A floor nozzle trails behind its robot on two equal links, one above the other, 50 mm apart. Design the link; we need 24 a year.

- Each end swings on an 8 mm pin between two cheeks whose inner faces are 103 mm apart. Pin centres are 110 mm apart.
- Bought flanged bushes go in from outside: 8 mm bore, 10 mm outside, flange 15 × 1 mm.
- It swings 15° up and 7° down from level. An 8 mm cross pin on the frame ends the travel by meeting the link's upper or lower face, 35 mm from the frame's pivot.

Normally it carries a 30 N tool. If an end of the nozzle snags while the drives push with 1,040 N, one arm of the lower link can see 5.4 kN along its length, either way. Floor dust gets everywhere.

The snag sets the strength, and it loads one side far more than the other. Two arms tied by a stiff crossbar suit that better than two loose bars, which could skew.

The link is an H, laser-cut from 16 mm plate of 6061-T6, 128 × 100 mm. The arms are 14 mm wide and the crossbar 24 mm. With 1 mm flanges on both sides it is 102 mm across, so 0.5 mm is left at each cheek.

The weakest section is at an eye, where the 10 mm bore leaves 2 × 3 × 14 = 84 mm². At 5.4 kN that is 64 MPa, against a yield near 275 MPa. The eyes of each end are drilled and reamed in line after cutting, so the pin turns freely. The plate's flat faces meet the stop pins directly. Indoors the aluminium can stay bare.

CAD program (build123d, mm):

```python
"""Tool link."""

from build123d import *

LINK_L = 110
LINK_HALF = 50
LINK_T = 16
LINK_ARM = 14
LINK_BUSH_D = 10
SIDES = (-1, 1)
Y = Vector(0, 1, 0)
CUT = Mode.SUBTRACT


def rods(d, starts, way, length, mode=Mode.ADD):
    with Locations(*[Plane(start, z_dir=way).location for start in starts]):
        Cylinder(d / 2, length, align=(Align.CENTER, Align.CENTER, Align.MIN), mode=mode)


def bores(d, starts, way, depth):
    rods(d, starts, way, depth, CUT)


def side_holes(d, centres, thickness):
    bores(d, [(x, -thickness, z) for x, z in centres], Y, 2 * thickness)


with BuildPart() as link:
    with BuildSketch() as plan:
        Rectangle(LINK_L + 18, 2 * LINK_HALF)
        with Locations(*[(s * LINK_L / 2, 0) for s in SIDES]):
            RectangleRounded(LINK_L - 24, 2 * (LINK_HALF - LINK_ARM), 10, mode=CUT)
    extrude(amount=LINK_T / 2, both=True)
    side_holes(LINK_BUSH_D, [(s * LINK_L / 2, 0) for s in SIDES], LINK_HALF)

result = link.part
```
